Design the gear that splits the drive between the two tracks of a crawler. It sits in the middle of a 35 mm steering shaft and is driven by a 17-tooth pinion, module 3 and 14 mm wide, at a distance of 114 mm. On each side a loose pinion on the same shaft is pressed against it by a spring and must be driven through dogs; each pinion has three, 56° wide and 8.3 mm high, between 37 and 48 mm in diameter, and draws back 12 mm to let its track go. Up to 239 N m passes, to one side or shared, at up to 470 rpm in splashed oil. We build 400 gearboxes a year.

A centre distance of 114 mm with module 3 needs 76 teeth in all, so this gear has 59. It is as wide as its pinion, 14 mm.

Three dogs stand on each face, matching the pinions': 56° wide, with 64° gaps. They are 8 mm high, a little less than the pinions', which so seat on the gear's face. The 8° of play lets a pinion drop in while it turns. If one side takes everything, each dog carries 239 N m / 21 mm / 3 = 3.8 kN on about 44 mm², or 86 MPa. Those edges also get the knocks, so the gear is 16MnCr5, case-hardened after the dogs are milled.

Torque goes from teeth to dogs and never through the shaft, so a ground 35 mm bore pressed on is enough. Under the dogs the bore opens to 37 mm, which leaves only 14 mm to grind.

Six 9 mm holes in the web let oil through and give the mill a hold while it cuts the dogs.

CAD program (build123d, mm):

```python
"""Centre gear."""

from math import acos, atan2, cos, degrees, dist, hypot, pi, radians, sin, tan
from build123d import *

SIDES = (1, -1)  # right, left


def polar(start, length, angle):
    return (start[0] + length * cos(radians(angle)), start[1] + length * sin(radians(angle)))


def ring_of(centre, circle, count, first=0):
    return [polar(centre, circle / 2, first + k * 360 / count) for k in range(count)]


def bearing_to(a, b):
    return degrees(atan2(b[1] - a[1], b[0] - a[0]))


def meshed(phase, teeth, other, towards):
    """Where a tooth of the other gear stands, if one of this gear stands at phase."""
    return towards + 180 + 180 / other - (phase - towards) * teeth / other


ARM_BEND = 24
FIRST_M = 3
INPUT_Z = 20
WHEEL_Z = 46
TRAIN_M = 5
IDLER_Z = 18
OUTPUT_Z = 23
S0 = (0, 0)
S1 = polar(S0, FIRST_M * (INPUT_Z + WHEEL_Z) / 2, 0)
S2 = polar(S1, TRAIN_M * IDLER_Z, 0)
S3 = polar(S2, TRAIN_M * IDLER_Z, 0)
ARM_IDLERS = [polar(S3, k * TRAIN_M * IDLER_Z, -ARM_BEND) for k in range(3)]
NOSE = polar(ARM_IDLERS[2], TRAIN_M * (IDLER_Z + OUTPUT_Z) / 2, -ARM_BEND)
CHANGE_M = 3
CENTRE_Z = 59
GEAR_W = 14
DOG_D = 48
DOG_H = 8
DOG_ANGLE = 56
STEER_SHAFT = 35
ARM_PHASES = [0]  # tooth phases in the machine's tool arm; the centre gear does not use them
for near, far, teeth in zip([NOSE, *ARM_IDLERS[::-1], S2], [*ARM_IDLERS[::-1], S2, S1], [OUTPUT_Z] + [IDLER_Z] * 4):
    ARM_PHASES.append(meshed(ARM_PHASES[-1], teeth, IDLER_Z, bearing_to(near, far)))


def peg(d, a, b):
    return Solid.make_cylinder(d / 2, dist(a, b), Plane(origin=a, z_dir=Vector(b) - Vector(a)))


def bores(d, points, z0, z1):
    add([peg(d, (*p, z0), (*p, z1)) for p in points], mode=Mode.SUBTRACT)


def turned(start, outside, inside=(), edge=0.5):
    """Revolves steps (diameter, z where it ends) about Z; the outer corners are chamfered."""
    def stairs(steps):
        return [(d / 2, z) for (d, end), begin in zip(steps, [start] + [s[1] for s in steps]) for z in (begin, end)]
    corners = [Vector(r, z) for r, z in stairs(outside) + stairs(inside or [(0, outside[-1][1])])[::-1]]
    points = []
    for a, b, c in zip(corners[-1:] + corners, corners, corners[1:] + corners[:1]):
        sharp = b.X and (b - a).cross(c - b).Z > 0 and min((b - a).length, (c - b).length) > 1.9 * edge
        points += [b + (a - b).normalized() * edge, b + (c - b).normalized() * edge] if sharp and edge else [b]
    revolve(Face(Wire.make_polygon([(p.X, 0, p.Y) for p in points])), Axis.Z)


def outline(points):
    """A flat face through corners (x, y) or (x, y, radius)."""
    corners, ends, edges = [Vector(p[:2]) for p in points], [], []
    for p, a, b, c in zip(points, corners[-1:] + corners, corners, corners[1:] + corners[:1]):
        back, on, r = (a - b).normalized(), (c - b).normalized(), p[2] if len(p) > 2 else 0
        half = radians(back.get_angle(on)) / 2
        ends.append((b + back * r / tan(half), b + on * r / tan(half), r and b + (back + on).normalized() * (r / sin(half) - r)))
    for (first, last, middle), following in zip(ends, ends[1:] + ends[:1]):
        edges += [Edge.make_three_point_arc(first, middle, last)] if middle else []
        edges += [Edge.make_line(last, following[0])] if (last - following[0]).length > 1e-6 else []
    return Face(Wire(edges))


def raised(face, z0, z1, plane=Plane.XY, mode=Mode.ADD, taper=0):
    """Extrudes a flat face from z0 to z1 off the plane."""
    face = plane.offset(z0) * (face if face.normal_at().Z * (z1 - z0) > 0 else -face)
    extrude(face, abs(z1 - z0), taper=taper, mode=mode)


def backlash(module):
    return 0.06 * module


def teeth(module, count, z0, z1, shift=0):
    """Cuts the gaps that a 20 degree hob leaves; a tooth stands on +X."""
    r, alpha, nose = module * count / 2, radians(20), 0.3 * module
    deep = (1.25 - shift) * module - nose
    land = pi * module / 4 + backlash(module) / 2 - 1.25 * module * tan(alpha) - nose * (1 - sin(alpha)) / cos(alpha)
    flank = []
    for beta in (k * (pi / 2 - alpha) / 5 for k in range(6)):
        side, rise = deep * tan(beta) + nose * sin(beta), r - deep - nose * cos(beta)
        flank.append((hypot(side, rise), atan2(side, rise) + (land - deep * tan(beta)) / r))
    start, tip, base = max(flank[-1][0], r * cos(alpha)), r + (1.15 + shift) * module, r * cos(alpha)
    for radius in (start + (tip - start) * k / 6 for k in range(1, 7)):
        roll = acos(base / radius)
        flank.append((radius, (pi * module / 4 + backlash(module) / 2 - shift * module * tan(alpha)) / r + tan(roll) - roll - tan(alpha) + alpha))
    rim, step = [], 360 / count
    for middle in ((k + 0.5) * step for k in range(count)):
        left, right = ([polar((0, 0), radius, middle + way * degrees(angle)) for radius, angle in flank] for way in (1, -1))
        rim += [Edge.make_spline(right[::-1]), Edge.make_three_point_arc(right[0], polar((0, 0), flank[0][0], middle), left[0]), Edge.make_spline(left)]
        rim.append(Edge.make_line(left[-1], polar((0, 0), tip, middle + step - degrees(flank[-1][1]))))
    raised(Face(Wire.make_circle(tip + module), [Wire(rim)]), z0, z1, mode=Mode.SUBTRACT)


def tip(module, count, shift=0):
    return module * (count + 2 + 2 * shift)


FACE = (-GEAR_W / 2, GEAR_W / 2)


def dog_gaps(first):
    """The three gaps between the dogs, as outlines."""
    half = (120 - DOG_ANGLE) / 2
    return [[polar((0, 0), r, middle + a) for r, a in ((12, -half), (36, -half), (36, half), (12, half))] for middle in (first, first + 120, first + 240)]


WEB_HOLE, WEB_HOLES = 9, ring_of((0, 0), 104, 6, 30)

hub = GEAR_W / 2 + DOG_H
with BuildPart() as gear:
    turned(-hub, [(DOG_D, FACE[0]), (tip(CHANGE_M, CENTRE_Z), FACE[1]), (DOG_D, hub)], [(STEER_SHAFT + 2, FACE[0]), (STEER_SHAFT, FACE[1]), (STEER_SHAFT + 2, hub)])
    teeth(CHANGE_M, CENTRE_Z, *FACE)
    bores(WEB_HOLE, WEB_HOLES, *FACE)
    for s in SIDES:
        for gap in dog_gaps(0):
            raised(outline(gap), s * GEAR_W / 2, s * hub, mode=Mode.SUBTRACT)

result = gear.part
```
